The outer face of a robot's road wheel shows its hub screws and six large lightening holes. Please design a cover for it.

Measure from the flat web of the rim, which is free to 170 mm diameter. Three M4 threads lie in the web on a 136 mm circle. The tallest screw heads stand 7 mm proud near the middle, and others stand 5 mm proud on a 56 mm circle. The large holes reach out to 141 mm diameter.

The wheel turns at up to 260 rpm, outdoors on dry paving as well as indoors. The cover carries no load beyond knocks, but it must come off often, as the hub screws are behind it. Its own screw heads shouldn't stand out. Quantity: four a year.

With four a year and no load, a printed shell is enough. ASA stands sunlight, and it is sanded and painted.

The cap is a shallow dish of 156 mm diameter, which covers the large holes with 7.5 mm to spare all round. It is 14 high with a 2.5 mm wall, so there is 11.5 mm of room inside and 4.5 mm over the tallest screw head. The side leans in by 3 mm, and the outer edge is rounded.

Three 12 mm bosses stand directly on the rim's web, so the screws clamp solid plastic and don't bend the shell. Each screw head sits at the bottom of an 8.4 mm well, on a 3 mm floor, below the face. Three screws free the cap.

The part in build123d (millimetres):

```python
"""Hub cap. z runs outward along the wheel's axis; the face of the rim's web, on which the cap stands, lies at z = 73."""

import math
from build123d import *

HUB_FACE = 68
RIM_WEB = 5
HUB_CAP_D = 156
HUB_CAP_PCD = 136
WALL = 2.5
BOSS_D = 12
BOSS_FLOOR = 3
O, X, Y, Z = Vector(0, 0, 0), Vector(1, 0, 0), Vector(0, 1, 0), Vector(0, 0, 1)
ZX = Plane(O, x_dir=X, z_dir=-Y)  # sketches in x and z; extrudes towards -y


def polar(radius, degrees):
    return Vector(radius * math.cos(math.radians(degrees)), radius * math.sin(math.radians(degrees)), 0)


def rim(points):
    """A closed wire through corners (x, y, radius), counter-clockwise."""
    corners = [(Vector(p[0], p[1], 0), p[2] if len(p) > 2 else 0) for p in points]
    if sum(a.cross(b).Z for (a, _), (b, _) in zip(corners, corners[1:] + corners[:1])) < 0:
        corners.reverse()
    ends, edges = [], []
    for k, (p, r) in enumerate(corners):
        back, on = (corners[k - 1][0] - p).normalized(), (corners[(k + 1) % len(corners)][0] - p).normalized()
        half = math.acos(max(-1, min(1, back.dot(on)))) / 2
        reach = r / math.tan(half) if r else 0
        ends.append((p + back * reach, p + (back + on).normalized() * (r / math.sin(half) - r) if r else None, p + on * reach))
    for k, (start, middle, end) in enumerate(ends):
        if middle is not None:
            edges.append(Edge.make_three_point_arc(start, middle, end))
        if (ends[(k + 1) % len(ends)][0] - end).length > 1e-6:
            edges.append(Edge.make_line(end, ends[(k + 1) % len(ends)][0]))
    return Wire(edges)


def outline(points, plane=Plane.XY):
    return plane * Face(rim(points))


def post(d, start, end):
    start, end = Vector(start), Vector(end)
    return Solid.make_cylinder(d / 2, (end - start).length, Plane(start, z_dir=end - start))


def section_of(profile):
    """The half section (radius, z) of a turned piece, to revolve about z."""
    return outline(profile, ZX)


CLEARANCE = {3: 3.4, 4: 4.5, 5: 5.5, 6: 6.6, 8: 9}


def around(diameter, count, first=0):
    return [polar(diameter / 2, first + 360 * k / count) for k in range(count)]


HUB_CAP_BOLTS = around(HUB_CAP_PCD, 3)


def bosses(spots, reach=70):
    """Each spot is the mouth of a thread in the rim's web, where a boss stands, and the way out from it."""
    return [post(BOSS_D, at, Vector(at) + way * reach) for at, way in spots]


def screw_ways(spots, reach=90):
    return [s for at, way in spots for s in (post(CLEARANCE[4], Vector(at) - way, Vector(at) + way * 5), post(8.4, Vector(at) + way * BOSS_FLOOR, Vector(at) + way * reach))]


HUB_CAP_SPOTS = [(p + Z * (HUB_FACE + RIM_WEB), Z) for p in HUB_CAP_BOLTS]

z, r = HUB_FACE + RIM_WEB, HUB_CAP_D / 2
with BuildPart() as cap:
    revolve(section_of([(0, z + 14), (r - 3, z + 14, 3), (r, z), (r - WALL, z), (r - 3 - WALL, z + 14 - WALL), (0, z + 14 - WALL)]), Axis.Z)
    add(bosses(HUB_CAP_SPOTS, 12))
    add(screw_ways(HUB_CAP_SPOTS), mode=Mode.SUBTRACT)

result = cap.part
```
